Both feet of a seated 41 g doll need support on a toy-sized bicycle robot, 200 of which are built each year for classrooms. The soles are 36 mm above the floor, about 10 mm wide and centred at y ±25.7, and reach from x 37 to 59 behind the front axle. The support must pass a side plate at y 11 to 15, slotted at z 31.9 to 36.1 from its front edge at x 46.5 back to x 52.3, and stop against a cross plate whose front face is at x 52.3 and which fills the space from y -15 to 11 at this height. A stand plate at y -22.5 to -18.5 sends up a tab behind the cross plate, from x 56.4.

One piece for both feet keeps them level and lets the frame's slots hold it. It is laser-cut from 4 mm plywood, so it fills z 32 to 36 exactly.

Two pads, from y 15.1 to 30 on each side and from x 32.4 to 58.7, lie under the soles; only the feet's outer sides and the heels overhang, by a millimetre at most. A bar 7.8 mm wide joins them. It slides into the side plate's slot from the front until its rear edge meets the cross plate. The pads' inner edges then straddle the frame with 0.1 mm of play, which squares the footrest while the glue sets.

A notch in the rear edge of the left pad takes the stand plate's tab. The rear inner corners have 0.5 mm lead-ins, as they enter first. The front corners of the pads are rounded at 7.25 mm, almost a half circle, so nothing sharp faces forward.

The model, in CadQuery:

```python
"""Footrest. x and y are the bicycle's; z is up from the underside, which lies 32 mm above the floor."""

import cadquery as cq

PLY = 4  # set to the measured sheet: every slot follows it
PLAY = 0.1  # a side, in every slot and mortise
LEAD_IN = 0.5  # on the mouths of slots and the ends of tabs
EAR_HIGH = 19.5
HORN_FACE = 32.5
MAIN_RIGHT = PLY / 2 + HORN_FACE - EAR_HIGH  # the side plate's right face, on which the rear wheel's servo sits by its ears
CROSS_FRONT = 52.3
CROSS_REAR = CROSS_FRONT + PLY
REST_FRONT = 32.4
REST_BAR = 44.5
REST_REAR = 58.7
REST_HALF = 30
STAND_LEFT = -22.5


def both_sides(corners):
    """The corners of one half, followed by their mirror images about y = 0."""
    return corners + [(x, -y) for x, y in reversed(corners)]


def between(x, y):
    """Selects what lies at this x, no further than y from the middle."""
    return cq.selectors.BoxSelector((x - 1, -y - 1, -1), (x + 1, y + 1, PLY + 1))


pad_r = (REST_HALF - MAIN_RIGHT - PLAY) / 2
inside = MAIN_RIGHT + PLAY

part = (
    cq.Workplane("XY")
    .polyline(both_sides([(REST_BAR, -inside), (REST_FRONT, -inside), (REST_FRONT, -REST_HALF), (REST_REAR, -REST_HALF),
                          (REST_REAR, -inside), (CROSS_FRONT, -inside)]))
    .close()
    .extrude(PLY)
)
part = part.edges("|Z").edges(between(REST_BAR, inside)).fillet(3)
part = part.edges("|Z").edges("<X").fillet(pad_r - 0.2)
part = part.edges("|Z").edges(">X").edges("<Y or >Y").fillet(1.5)
part = part.edges("|Z").edges(between(REST_REAR, inside)).chamfer(LEAD_IN)

# takes the stand plate's tab
mortise = (
    cq.Workplane("XY")
    .box(REST_REAR - CROSS_REAR + 2 * PLAY, PLY + 2 * PLAY, PLY, centered=False)
    .translate((CROSS_REAR - PLAY, STAND_LEFT - PLAY, 0))
)

result = part.cut(mortise)
```
